A bent spring wire, 1.6 mm thick, holds a heat sink on a chip by hooking each end under a small anchor on the circuit board. The wire runs level past the anchor, its top 6.5 mm above the board when seated, and pulls up with 21 N; it is fitted by pressing it down and swinging it in from one side, and it must not slip out again when the card is shaken. Two go on each card, 6,000 a year, and they are soldered with the other parts.

The wire comes in sideways and then pulls up, so the anchor is a hook open at one side. The opening is 3.2 mm high, enough for the 1.6 mm wire to enter low. Once let go, the wire rises into a seat 1.8 mm wide, behind a lip 0.8 mm deep. To escape it would have to be pushed down again against its own spring.

Only one column, 1 × 1 mm, carries the pull, and it stands 1.4 mm to the side of the wire. The stress is 21 / 1 + 21 × 1.4 / 0.167 = about 197 MPa. That rules out plastic, so I take a bought anchor in brass C260, which also solders well. It should be in a hard temper.

A foot of 7.6 × 2.5 mm and 2.5 mm high spreads the pull over the joint, and the bar over the wire is 1 mm thick.

The model, in FreeCAD:

```python
"""Clip anchor. A soldered hook, open toward +x: one leg of the clip is pressed down and swung in under its lip."""

import FreeCAD as App
import Part
from FreeCAD import Vector

BOARD_T = 2.4
STANDOFF_H = 4
TOP = STANDOFF_H + BOARD_T
PAD = 0.5
SWITCH = dict(at=(69, 143.5), length=57.5, fins=14, pitch=4.5, tip=1, root=1.8, base=3.5, height=23, cuts=5, cut_pitch=9.8, cut=1.5, chip=(35, 2.4), pad=24)
WIRE = 1.6
CLIP_DROP = 1.5


def sink_z(sink):
    return TOP + sink["chip"][1] + PAD


CLIP_Z = sink_z(SWITCH) + SWITCH["base"] + WIRE / 2

bar = CLIP_Z - CLIP_DROP + WIRE / 2 - TOP
outer = (WIRE + 2.2) / 2
inner = (WIRE + 0.2) / 2

profile = [
    (-outer, 0),
    (-inner, 0),
    (-inner, bar),
    (inner, bar),
    (inner, bar - 0.8),
    (outer, bar - 0.8),
    (outer, bar + 1),
    (-outer, bar + 1),
]
points = [Vector(x, -0.5, z) for x, z in profile]
hook = Part.Face(Part.makePolygon(points + points[:1])).extrude(Vector(0, 1, 0))
anchor = Part.makeBox(7.6, 2.5, 2.5, Vector(-7.6 / 2, -2.5 / 2, 0)).fuse(hook).removeSplitter()

result = anchor
Part.show(result)
```
